The tool of a picking robot hangs on a short upright shaft that turns in two 15 x 32 x 9 mm ball bearings, which lie 8 to 17 mm and 26 to 35 mm above the tool's mounting face. That face is an ISO 9409-1-31.5-4-M5 flange with a 5 mm dowel, and from 38 to 50 mm the shaft fits the 12 mm bore of a universal joint with a 4 mm cross pin at 44 mm. The joint brings 18 N m at peak and works at up to 42 degrees, and the 5 kg load, centred 150 mm below the flange, pulls with 144 N downward and 95 N sideways; it works right over unpacked food, and 150 are made a year.

Right over food I want no coating that can chip, so the shaft is stainless. It is drawn in 303, which turns well but is too weak for the joint's end; it must be 17-4 PH. Only the bearing journal is ground, to 15.01 mm for a light press.

The flange is 40 mm across and 7 mm thick, enough for M5 threads right through. A 19 mm shoulder, 1 mm high, keeps it off the bearing's outer ring and the part around it. Above the upper bearing a groove takes a circlip, which holds the shaft up.

The sideways load bends the journal with 95 N × 162.5 mm = 15.4 N m at the lower bearing, or 47 MPa. The end for the joint steps down to 11.96 mm, so the joint slides on by hand. Its cross hole is the weakest place: 18 N m gives about 80 MPa in shear there. At 42 degrees the joint also bends the end, with up to 18 N m × tan 42° = 16.2 N m. Its hub takes this up along its length, so about half is left at the hole: 8.1 N m on a section modulus of 73 mm³, or about 112 MPa. Together that is √(112² + 3 × 80²) = 178 MPa, just under the 190 MPa that annealed 303 bears at least before it yields. The margin is thin, and the hole's edges see more. Without the hole, bending would give 48 MPa there and torque 54 MPa of shear, which make principal stresses of 83 and −35 MPa; at the hole's edge they rise to about 3 × 83 + 35 = 284 MPa. This reverses as the tool starts and stops, and steel bears only about half its tensile strength that way: 250 MPa for annealed 303, which would crack in time. So the shaft must be made of 17-4 PH, aged to condition H1025: half of its 1070 MPa is 535 MPa. It needs no coating either, and the shape stays.

The model, in OpenSCAD:

```openscad
// Tool shaft.

$fn = 96;
eps = 0.01;

SLIP = 0.04;
SNUG = 0.01;
EDGE = 0.5;
TOOL_CLIP = [14.3, 1.1, 1, 2.2, 3.6, 1.7, 3.3, 3.4];
JOINT_L = 24;
JOINT_BORE = 12;
JOINT_PIN_AT = 18;
LOWER_JOINT = 44;
SPRING_PIN = [4, 20];
PLATFORM_T = 20;
PLATFORM_TOP = 17;
TOOL_BEARING = [15, 32, 9];
TOOL_SHOULDER = 19;

// ISO 9409-1-31.5-4-M5
TOOL_FACE = -18;
TOOL_D = 40;
TOOL_T = 7;
TOOL_PCD = 31.5;
TOOL_PILOT = 20;
TOOL_PILOT_L = 3;
TOOL_DOWEL = [5, 10];

CORNERS = [45, 135, 225, 315];
SQUARE = [0, 90, 180, 270];

module tool_shaft_section() {
    seat = -PLATFORM_T / 2 - TOOL_FACE;
    clip = PLATFORM_TOP - TOOL_FACE;
    fork = LOWER_JOINT - JOINT_L - TOOL_FACE;
    end = fork + JOINT_L - JOINT_BORE;
    journal_r = (TOOL_BEARING[0] + SNUG) / 2;
    joint_r = (JOINT_BORE - SLIP) / 2;

    polygon([
        [TOOL_D / 2 - EDGE, 0],
        [TOOL_D / 2, EDGE],
        [TOOL_D / 2, TOOL_T - EDGE],
        [TOOL_D / 2 - EDGE, TOOL_T],
        [TOOL_SHOULDER / 2, TOOL_T],
        [TOOL_SHOULDER / 2, seat],
        [journal_r, seat],
        [journal_r, clip],
        [TOOL_CLIP[0] / 2, clip],
        [TOOL_CLIP[0] / 2, clip + TOOL_CLIP[1]],
        [journal_r, clip + TOOL_CLIP[1]],
        [journal_r, fork - EDGE],
        [journal_r - EDGE, fork],
        [joint_r, fork],
        [joint_r, end - EDGE],
        [joint_r - EDGE, end],
        [0, end],
        [0, TOOL_PILOT_L + EDGE],
        [TOOL_PILOT / 2, TOOL_PILOT_L + EDGE],
        [TOOL_PILOT / 2, EDGE],
        [TOOL_PILOT / 2 + EDGE, 0]
    ]);
}

module flange_hole(d, angle) {
    rotate([0, 0, angle])
        translate([TOOL_PCD / 2, 0, -eps])
            cylinder(d = d, h = TOOL_T + 2 * eps);
}

difference() {
    rotate_extrude() tool_shaft_section();

    // ISO 9409-1-31.5-4-M5
    for (angle = SQUARE)
        flange_hole(5, angle);
    flange_hole(TOOL_DOWEL[0], CORNERS[0]);

    translate([0, 0, LOWER_JOINT - JOINT_PIN_AT - TOOL_FACE])
        rotate([0, 90, 0])
            cylinder(d = SPRING_PIN[0], h = SPRING_PIN[1], center = true);
}
```
